Four bundles of fine jacketed glass tube run side by side past a support and need to be held apart there. The support is a pair of parallel 1.0 mm round bars, 26.5 mm between centres, which give 0.31 mm per newton. Above the lower bar's centre the bundles sit at 6.0, 10.5, 15.0 and 19.5 mm. Each is 2.1 mm wide, 1.2 mm high and roughly centred on the line between the bars.

The part goes on from the inner side after the tube is wound. A separate 0.4 mm wire, pushed down 1.6 mm outward of that line and up to 0.7 mm to either side of it, then shuts the bundles in and leans on this part. The coil pushes outward with 0.19 N, along the bars; count on friction of 0.2. Oven air up to 370 °C must reach the tube. Six go in each product, 120,000 a year.

Seen along the tube, an open spring is a row of notches, so one piece of wire makes all four pockets and hardly blocks the air. The pitch is the bundles' own 4.5 mm, with an inner crest level with each bundle; one closer turn finishes the top.

The turns have a 2.2 mm mean radius in 0.5 mm wire. Their 1.95 mm inside radius takes the closing wire, whose far edge reaches 1.95 mm at most.

A hook at each end goes over a bar. Friction alone stops the hooks sliding, so the spring must pull. Coiled 1.2 mm shorter than it sits, it pulls with about 1 N, and two hooks then hold 2 × 0.2 × 1 = 0.4 N against 0.19 N. The hooks' legs, 2.4 mm off the line of pull, carry 2.4 / 0.0123 = 195 MPa before curvature, low for hard 301, though its hold in the oven needs testing. A wire former coils spring and hooks in one pass.

The model, in FreeCAD:

```python
"""Spiral. About z, with the lower arm (the brief's lower bar) on the x axis; +x points outward, as the coil pushes."""

from math import atan, atan2, cos, degrees, hypot, pi, radians, sin, sqrt

import FreeCAD as App
import Part
from FreeCAD import Vector

WIRE = 1.0
HEIGHT = 26.5               # from arm to arm
SPRING_WIRE = 0.5
SPIRAL_R = 2.2
PITCH = 4.5
END_PITCH = 1.2             # of the top turn
HOOK_R, HOOK_WRAP = 1.1, 230
KNEE_R = 1.0                # from the turns into each hook's leg
BUNDLES = 4
FIRST_POCKET = 6.0          # above the lower arm
HOOK_SEAT = (WIRE + SPRING_WIRE) / 2    # centre to centre where a hook lies on an arm
RUN_OUT = degrees(atan(SPIRAL_R / KNEE_R))      # past the last crest, so that the hooks lie over the axis
OPEN_ANGLE = 360 * BUNDLES + 2 * RUN_OUT
TURNS_FROM = FIRST_POCKET - PITCH * (180 + RUN_OUT) / 360
TURNS_TO = TURNS_FROM + PITCH * OPEN_ANGLE / 360 + END_PITCH
LEG_AT = hypot(SPIRAL_R, KNEE_R)


def polar(radius, angle, z=0):
    return Vector(radius * cos(radians(angle)), radius * sin(radians(angle)), z)


def tangent_arc(start, out, end):
    """Arc that leaves start along the unit vector out and reaches end."""
    chord = end - start
    length = chord.Length
    chord.normalize()
    middle = start + (out + chord) * (length / (2 * (1 + out.dot(chord))))
    return Part.Arc(start, middle, end).toShape()


def biarc(start, out, end, into):
    """Two tangent arcs that leave start along out and reach end along into."""
    along, spread = (end - start).dot(out + into), 2 * (1 - out.dot(into))
    reach = (sqrt(along**2 + spread * (end - start).Length**2) - along) / spread
    middle = (start + end + (out - into) * reach) * 0.5
    through = (middle - start - out * reach).normalize()
    return [tangent_arc(start, out, middle), tangent_arc(middle, through, end)]


def hook_leg(room):
    """Radius and angle of the arc from the knee into the hook; room lies between the turns and the arm."""
    rise, across = room + HOOK_SEAT - HOOK_R - KNEE_R, LEG_AT - HOOK_R
    return HOOK_R + (rise**2 + across**2) / (2 * across), 2 * degrees(atan2(across, rise))


def arc_points(y, z, radius, start, size):
    """Start, middle and end of an arc about (y, z) in the plane x = 0."""
    return [Vector(0, y + radius * cos(radians(a)), z + radius * sin(radians(a)))
            for a in (start, start + size / 2, start + size)]


def hook_line(z, room, way):
    """Points of leg and hook in the plane x = 0, from the turn at z; way is 1 upward, -1 downward."""
    radius, angle = hook_leg(room)
    return [arc_points(way * (LEG_AT - radius), z + way * KNEE_R, radius, 90 - 90 * way, angle),
            arc_points(0, z + way * (room + HOOK_SEAT - HOOK_R), HOOK_R, 90 - 90 * way + angle, HOOK_WRAP - angle)]


def spiral_poses(angles, z, pitch):
    """Point and direction at each angle, on turns that pass z at angle 0."""
    return [(polar(SPIRAL_R, a, z + pitch * a / 360), polar(2 * pi * SPIRAL_R, a + 90, pitch).normalize()) for a in angles]


up = Vector(0, 0, 1)
open_angles = [-RUN_OUT, *range(0, 360 * BUNDLES + 1, 60)]
top_angles = [RUN_OUT + a for a in range(-300, 1, 60)]
poses = [(Vector(0, -LEG_AT, TURNS_FROM - KNEE_R), up),
         *spiral_poses(open_angles, FIRST_POCKET - PITCH / 2, PITCH),
         *spiral_poses(top_angles, TURNS_TO - END_PITCH * RUN_OUT / 360, END_PITCH),
         (Vector(0, LEG_AT, TURNS_TO + KNEE_R), up)]
turns = [arc for start, end in zip(poses, poses[1:]) for arc in biarc(*start, *end)]

# from the tip of the lower hook to the tip of the upper one
lower_hook = [Part.Arc(*reversed(points)).toShape() for points in reversed(hook_line(TURNS_FROM, TURNS_FROM, -1))]
upper_hook = [Part.Arc(*points).toShape() for points in hook_line(TURNS_TO, HEIGHT - TURNS_TO, 1)]
path = Part.Wire([*lower_hook, *turns, *upper_hook])

tip = lower_hook[0]
section = Part.Circle(tip.valueAt(tip.FirstParameter), tip.tangentAt(tip.FirstParameter), SPRING_WIRE / 2)
spiral = path.makePipeShell([Part.Wire([section.toShape()])], True, False)

result = spiral
Part.show(result)
```
